- Drives an 8 mm rod with air at up to 8 bar on its front side: 352 N. Yearly need 400, two to a unit.
- Datum: the home stop, a ring face between 20 and 22 mm diameter; x runs to the rear, along the stroke.
- Bore: 25 mm, from x 1 rearward. In front of the stop lies a 20 mm chamber, which ends at a bush at x -8.
- Travel: up to 26.5 mm. At its end a fixed boss, 14 mm across, reaches forward to x 25.2, and a wall round it stands at x 32.3.
- Rod: runs in bushes of its own and guides the piston. Circlips 0.8 mm thick hold the piston on it from both sides.
- Seals: a 25 x 19 x 2.55 mm lip ring, open to the front, and an 8 x 1.5 mm O-ring on the rod.

The boss would cost stroke if the piston were a plain disc. So it is a cup: a 15.5 mm hollow, 8.3 mm deep, goes over the boss, and the hub moves forward into the chamber on an 18 mm nose. At home the front circlip clears the bush by 0.4 mm.

The rim is 24.7 mm across and stays 0.15 mm off the bore, because the rod does the guiding. It is 1.5 mm thick and backs the lip ring, which the air presses against it. In front, a 21.7 mm collar is low enough for the ring to stretch over, and it also meets the home stop.

The hub is 4 mm long, with the O-ring groove in its middle. The 1.05 mm land behind the groove passes the thrust to the circlip: 352 / (π x 10.4 x 1.05) = 10 MPa in shear.

Aluminium 6061-T6 keeps the moving mass low. Bore, rim and both grooves are turned in one chucking, so they run true to each other.

The model, in FreeCAD:

```python
"""Piston, in its home position: z here is the brief's x, with 0 on the collar's front face, which meets the stop."""

from math import radians, tan
import FreeCAD as App
import Part
from FreeCAD import Vector

EDGE = 0.3
ROD_D = 8
SEAL_ROOM = 2.8
RING_GLAND = 1.2
RING_GROOVE_W = 1.9
PISTON_D, RIM_L, COLLAR_D, COLLAR_L = 24.7, 1.5, 21.7, 1.2
PISTON_L = COLLAR_L + SEAL_ROOM + RIM_L
PISTON_GROOVE_D = 19  # for a 25 x 19 lip ring
NOSE_D, NOSE_L, CUP_D, HUB_L = 18, 6.8, 15.5, 4
CUP_DEPTH = NOSE_L + PISTON_L - HUB_L
UP = Vector(0, 0, 1)
DOWN = Vector(0, 0, -1)


def hole_chamfer(d, z, way, lead=EDGE, cone=90):
    """Cutter for the mouth of a hole, at height z on a face that looks that way."""
    return Part.makeCone(d / 2 + lead, d / 2, lead / tan(radians(cone / 2)), Vector(0, 0, z), way * -1)


def end_edges(part):
    box = part.BoundBox
    return [
        e for e in part.Edges
        if min(abs(e.CenterOfMass.z - box.ZMin), abs(e.CenterOfMass.z - box.ZMax)) < 1e-4
    ]


rim = Part.makeCylinder(PISTON_D / 2, RIM_L, Vector(0, 0, PISTON_L - RIM_L))
core = Part.makeCylinder(PISTON_GROOVE_D / 2, PISTON_L)
collar = Part.makeCylinder(COLLAR_D / 2, COLLAR_L)
nose = Part.makeCylinder(NOSE_D / 2, NOSE_L, Vector(0, 0, -NOSE_L))
piston = core.multiFuse([rim, collar, nose]).removeSplitter()
piston = piston.makeChamfer(EDGE, end_edges(piston))

cup_floor = PISTON_L - CUP_DEPTH
piston = piston.cut(Part.makeCylinder(CUP_D / 2, CUP_DEPTH, Vector(0, 0, cup_floor)))
piston = piston.cut(hole_chamfer(CUP_D, PISTON_L, UP))
piston = piston.cut(Part.makeCylinder(ROD_D / 2, HUB_L, Vector(0, 0, -NOSE_L)))
piston = piston.cut(hole_chamfer(ROD_D, cup_floor, UP))
piston = piston.cut(hole_chamfer(ROD_D, -NOSE_L, DOWN))

# Groove for the O-ring on the rod
ring_groove = Part.makeCylinder(
    ROD_D / 2 + RING_GLAND, RING_GROOVE_W, Vector(0, 0, HUB_L / 2 - NOSE_L - RING_GROOVE_W / 2)
)
piston = piston.cut(ring_groove).removeSplitter()

result = piston
Part.show(result)
```
